We need the fixed stop for the shoulder axis of a heavy robot arm. It stands out from the side of the cast-iron column, and the swinging link arm runs against it at both ends of its travel.

Take the column's machined face as datum. Behind it is a cast boss, 108 mm across and 94 deep, with a 53 mm cored hole that we can bore out to suit you; leave at least 15 mm of iron round the bore. The link arm carries two polyurethane buffers of 60 mm diameter. They strike square to your part, one from each side, with their centres 120 mm out from the face. At the ends of travel each buffer's face lies 40 mm from your part's axis.

The drive can press with 70 kN at peak torque. The hall is dusty. 300 a year.

The load acts 120 mm out, so bending settles the size: 70 kN x 120 mm = 8.4 kN m at the column's face. A shank of 70 mm has a section modulus of 33,700 mm³ and sees about 250 MPa. Mild steel would yield there, so I take 42CrMo4.

The free end is 80 mm across, because the buffers meet it 40 mm from its axis. It is 150 mm long, so that the whole 60 mm face of each buffer finds metal. The step from 80 to 70 is a shoulder that seats on the face and sets the depth.

The shank goes 80 mm into the boss and leaves 19 mm of iron round it. It is ground to 70.05 for a press fit, so no screw has to carry the blow. Both ends have 0.8 mm chamfers; the one on the shank leads it in. The pin is turned from bar and blackened.

The model, in OpenSCAD:

```openscad
// Stop pin.

$fn = 180;

PRESS = 0.05;  // a ground shaft over its H7 hub
LEAD = 0.8;  // lead-in chamfers

BUFFER = [60, 30];
A2_FACE = 45;
STOP_X = -75;
STOP_D = 80;
STOP_SHANK = [70, 80];

shank_r = (STOP_SHANK[0] + PRESS) / 2;
stop_r = STOP_D / 2;
top = A2_FACE - STOP_X + BUFFER[0] / 2;

module stop_pin() {
    rotate_extrude()
        polygon([
            [0, -STOP_SHANK[1]],
            [shank_r - LEAD, -STOP_SHANK[1]],
            [shank_r, -STOP_SHANK[1] + LEAD],
            [shank_r, 0],
            [stop_r, 0],
            [stop_r, top - LEAD],
            [stop_r - LEAD, top],
            [0, top]
        ]);
}

stop_pin();
```
